In a wood-fired samovar the fuel burns in an upright chamber surrounded by water. Heights are from the upper face of the tank's floor.

- The floor offers a flat ring from Ø110.4 to Ø118.6 for a watertight weld, laid from the water side.
- A grate, Ø102, lies in a well below, its top 0.4 mm under the floor's face. One spot weld stops it rattling and leaves it free to grow. The chamber must keep it in.
- A flue of Ø60.3 × 1 mm tube continues upward. It is expanded to Ø60.7 outside to grip the chamber and is then welded all round. That joint must lie below the full water line at 190 mm.
- At least 0.035 m² of wetted wall and 0.6 litre of fuel space.
- The tap's shank comes within 91 mm of the axis at 43 mm height; leave 30 mm for its nut and a tool.
- Fire inside, drinking water outside, 50 N pokes from a stick.
- 20,000 are needed each year.

Fire on one side and drinking water on the other make a seam unwelcome, so I deep draw the chamber from one blank of 1.21 mm stainless 304. It takes four draws and two anneals, then trimming and pickling.

The body is Ø90 outside. With its shoulder, collar and flange it wets a little over 0.04 m² and leaves about 0.75 litre for fuel. It stays 46 mm clear of the tap's shank.

The rim of the draw is kept as a Ø118 flange. It lands on the floor's flat ring, where the weld can run round its edge, and the grate below cannot pass the Ø87.6 bore.

At the top a 45° shoulder leads to a collar 9 mm high, with a Ø60.7 bore that fits the expanded flue. The collar ends 145 mm up, under the full water line. The shape narrows in one direction only, so it strips off the punch.

The model, in CadQuery:

```python
"""Firebox, upright as in use. z = 0 is the table under the samovar; the upper face of the tank's floor is at z = 124.76."""

import math

import cadquery as cq

SHELL_T = 0.76
HEAVY_T = 1.21
FLOOR_Z = 124
FIRE_R, FLANGE_R, FLANGE_Z, KNEE_Z, KNEE_R, FIRE_TOP = 45, 59, FLOOR_Z + SHELL_T + HEAVY_T, 261, 5, 270
FLUE_D = 60.325
FLUE_WALL = 1
FLUE_PLAY = 0.2
FLUE_R, LAP_T = FLUE_D / 2 - FLUE_WALL, FLUE_WALL + HEAVY_T
LAP_R = FLUE_R + FLUE_PLAY
FIRE_COLLAR_R = LAP_R + LAP_T
FIREBOX = [(FIRE_COLLAR_R, FIRE_TOP, 0), (FIRE_COLLAR_R, KNEE_Z, KNEE_R), (FIRE_R, KNEE_Z - FIRE_R + FIRE_COLLAR_R, 10),
           (FIRE_R, FLANGE_Z, 5), (FLANGE_R, FLANGE_Z, 0)]

# The inner face of the sheet, with its bends concentric to the outer ones
MITRE = HEAVY_T * math.tan(math.radians(22.5))
INSIDE = [
    (FIRE_COLLAR_R - HEAVY_T, FIRE_TOP, 0),
    (FIRE_COLLAR_R - HEAVY_T, KNEE_Z - MITRE, KNEE_R + HEAVY_T),
    (FIRE_R - HEAVY_T, KNEE_Z - FIRE_R + FIRE_COLLAR_R - MITRE, 10 - HEAVY_T),
    (FIRE_R - HEAVY_T, FLANGE_Z - HEAVY_T, 5 + HEAVY_T),
    (FLANGE_R, FLANGE_Z - HEAVY_T, 0),
]

corners = FIREBOX + INSIDE[::-1]
section = cq.Sketch().polygon([(x, z) for x, z, _ in corners + corners[:1]])
for x, z, r in corners:
    if r > 0:
        section = section.vertices(cq.selectors.NearestToPointSelector((x, z, 0))).fillet(r).reset()

result = cq.Workplane("XZ").placeSketch(section).revolve(360, (0, 0, 0), (0, 1, 0))
```
